The glass globe of a lantern stands on this part, and rises and tips with it.

- Datum: the centre of its underside.
- Globe: 66.7 mm foot, up to 1% larger, 28 mm inner radius, 110 g. A spring presses it down with 7 to 10 N.
- Burner cone: 30.6 mm across, comes up through the centre. A 36.8 mm flange stays below, and a bead raised afterwards clamps the two together.
- Hinge: 20 mm wide, flat against the underside at the front. A tab 10 mm wide and 0.46 mm thick comes up 27 mm in front of centre and is bent over inside the glass.
- Two 2 mm guard wires hook in at the left and right sides, 19.5 mm in front of and behind centre, 2.8 mm up.
- Some air must pass up inside the glass to cool it.
- The glass must not slide off when tipped.
- Lifting force at the hinge: up to 45 N.
- About 150 °C. 200,000 a year.

A shallow pan does most of this: a flat floor for the glass and a wall that stops it sliding. It is drawn from 0.38 mm DC01 steel, pierced, and then the wall's edge is rolled inward.

The wall is 72.6 mm across and 6 mm high. The rolled bead leaves a 68 mm opening, so a nominal foot has 0.65 mm of play a side, and one that is 1% large still passes. The bead also stiffens the pan, which is lifted by its front edge only.

The centre hole is 31 mm, 0.2 mm a side over the cone. Round it are two rings of thirty 2 mm holes, 188 mm² in all, inside the glass, where their air rises along it.

A slot of 10.1 x 0.86 mm takes the hinge's tab. Four holes in the wall take the guards' ends. They are 3.2 mm long because the wire's end is bent over inside the wall, and the bend starts just outside it. The plate is tinned before fitting. The guards are welded only to each other, so the weld doesn't burn its coat.

The part in CadQuery (millimetres):

```python
"""Globe plate."""

from math import cos, radians
import cadquery as cq

T = 0.38
GAP = 0.05  # play at each end of the strap's slot
PLATE_R = 36.3
PLATE_H = 6
CONE_R = 15.3
PLATE_BEND = 2
RIM_R, RIM_BEND = 34, 2.1  # rolled in to a bead, which the globe's foot just passes
PLATE_HOLES = [(19.7, 30, 2), (22.7, 30, 2)]
GUARD_FOOT_Y = 20
GUARD_FOOT_Z = 2.8
GUARD_EYE, GUARD_EYE_Y = (3.2, 2.2, 0.9), GUARD_FOOT_Y - 0.45
PIVOT_Y = -13
CRANK = 26.5
CRANK_DROOP = 23
PIN_Y = PIVOT_Y - CRANK * cos(radians(CRANK_DROOP))
STRAP_T = 0.46
STRAP_LEG = 10.5
STRAP_TAB_W = 10

# A round piece of sheet
plate = (
    cq.Workplane("XZ")
    .moveTo(CONE_R + 0.2, 0)
    .lineTo(PLATE_R - PLATE_BEND, 0)
    .tangentArcPoint((PLATE_R, PLATE_BEND), relative=False)
    .lineTo(PLATE_R, PLATE_H - RIM_BEND)
    .tangentArcPoint((PLATE_R - RIM_BEND, PLATE_H), relative=False)
    .lineTo(RIM_R, PLATE_H)
    .lineTo(RIM_R, PLATE_H - T)
    .lineTo(PLATE_R - RIM_BEND, PLATE_H - T)
    .tangentArcPoint((PLATE_R - T, PLATE_H - RIM_BEND), relative=False)
    .lineTo(PLATE_R - T, PLATE_BEND)
    .tangentArcPoint((PLATE_R - PLATE_BEND, T), relative=False)
    .lineTo(CONE_R + 0.2, T)
    .close()
    .revolve(360, (0, 0, 0), (0, 1, 0))
)

# Rings of air holes
for radius, count, diameter in PLATE_HOLES:
    holes = (
        cq.Workplane("XY")
        .polarArray(radius, 180 / count, 360, count)
        .circle(diameter / 2)
        .extrude(T)
    )
    plate = plate.cut(holes)

# Strap slot
strap_slot = (
    cq.Workplane("XY")
    .center(0, PIN_Y + STRAP_LEG - STRAP_T / 2)
    .rect(STRAP_TAB_W + 2 * GAP, STRAP_T + 2 * 0.2)
    .extrude(T)
)
plate = plate.cut(strap_slot)

# Guard holes, through the wall on both sides
eye_w, eye_h, eye_r = GUARD_EYE
guard_eyes = (
    cq.Sketch()
    .push([(GUARD_EYE_Y, GUARD_FOOT_Z), (-GUARD_EYE_Y, GUARD_FOOT_Z)])
    .rect(eye_w, eye_h)
    .reset()
    .vertices()
    .fillet(eye_r)
)
guard_holes = cq.Workplane("YZ").placeSketch(guard_eyes).extrude(PLATE_R, both=True)

result = plate.cut(guard_holes)
```
